- A short refrigerant line between the condenser and the filter drier of a laboratory chiller.
- Datum: centre of the condenser's outlet mouth; x forward, y right, z up, in mm. The mouth opens towards +y, bore 6.5.
- Drier: its inlet is at (-43, -8, 0), also opens towards +y, and has a 6.45 bore, 10 deep.
- Both ends are brazed with 8 of lap.
- Between the two mouths a sheet-metal flange stands in the way, at x = -30 to -28. It reaches out to y = 11 and is far taller than the line.
- The cabinet's side panel is at y = 28.5.
- Condenser and drier are fixed to the same frame and do not move against each other.
- Liquid R134a, up to 20 bar.
- Quantity: 2,000 a year.

Both mouths face the side panel with a flange between them, so the line goes out, round the flange's edge and back in. It is a flat U with legs 43 mm apart. Since neither end moves, it needs no loop, and about 91 mm of tube is enough.

Its cross run lies at y = 19. The tube is 6.3 mm clear of the side panel. It comes nearest to the flange at the corner (-30, 11), where the bend towards the drier has already begun, and is 4.3 mm clear of it there.

Soft copper tube of 6.35 × 0.7 mm fits both sockets with 0.05 to 0.08 mm of brazing gap all round. At 20 bar the wall carries 2 × 4.95 / (2 × 0.7) = 7 MPa.

The two bends have a radius of 16 mm, 2.5 diameters. They leave 11 mm of straight tube between them for the bender's clamp. The ends are straight for 11 and 19 mm, so round tube fills the whole 8 mm lap.

The part in build123d (millimetres):

```python
"""Liquid line. Its origin is the centre of the tube's end in the condenser, at (0, -8, 0) from the brief's datum; the axes are the same."""

from build123d import *

BOTTOM = 24
SKIN = 1
PLATE = 1.5
BASE_Z = BOTTOM + SKIN
SHELF_Z = 332.5
BAY_Z = BASE_Z + PLATE
TANK_X = 5
THIN_TUBE = (6.35, 0.7)
COIL_LEAD = 35
LINE_R = 16
SOCKET_LAP = 8
LOOP_R = 30
CONDENSER_X = 158
CONDENSER_Z = (BAY_Z + SHELF_Z) / 2
TUBE_PITCH = 30
TUBE_ROWS = 8
TUBE_END_Y = 88
DRIER_X = TANK_X + COIL_LEAD + 2 * LOOP_R
DRIER_Y = 80
ROWS = [CONDENSER_Z + TUBE_PITCH * ((TUBE_ROWS - 1) / 2 - k) for k in range(TUBE_ROWS)]


def run(start, *moves):
    """The corners of a tube's path; each move names the coordinates that change."""
    points = [Vector(start)]
    for move in moves:
        points.append(Vector(*(move.get(k, v) for k, v in zip("xyz", points[-1]))))
    return points


INNER_ROW_X, LINE_Y = CONDENSER_X - TUBE_PITCH / 2, TUBE_END_Y + 19
LIQUID = run((INNER_ROW_X, TUBE_END_Y - SOCKET_LAP, ROWS[-1]), dict(y=LINE_Y), dict(x=DRIER_X), dict(y=DRIER_Y - SOCKET_LAP))


def centre_line(points, radius):
    with BuildLine() as line:
        FilletPolyline(*points, radius=radius) if len(points) > 2 else Line(*points)
    return line.wire()


def swept(path, d, wall, heading=None):
    """A tube along a path; a helix gives the heading of the straight that it follows."""
    with BuildPart() as tube:
        with BuildSketch(Plane(path @ 0, z_dir=heading or path % 0)):
            Circle(d / 2)
            Circle(d / 2 - wall, mode=Mode.SUBTRACT)
        sweep(path=path, is_frenet=heading is not None)
    return tube.part


points = LIQUID
tube = THIN_TUBE
radius = LINE_R

result = swept(centre_line([p - points[0] for p in points], radius), *tube)
```
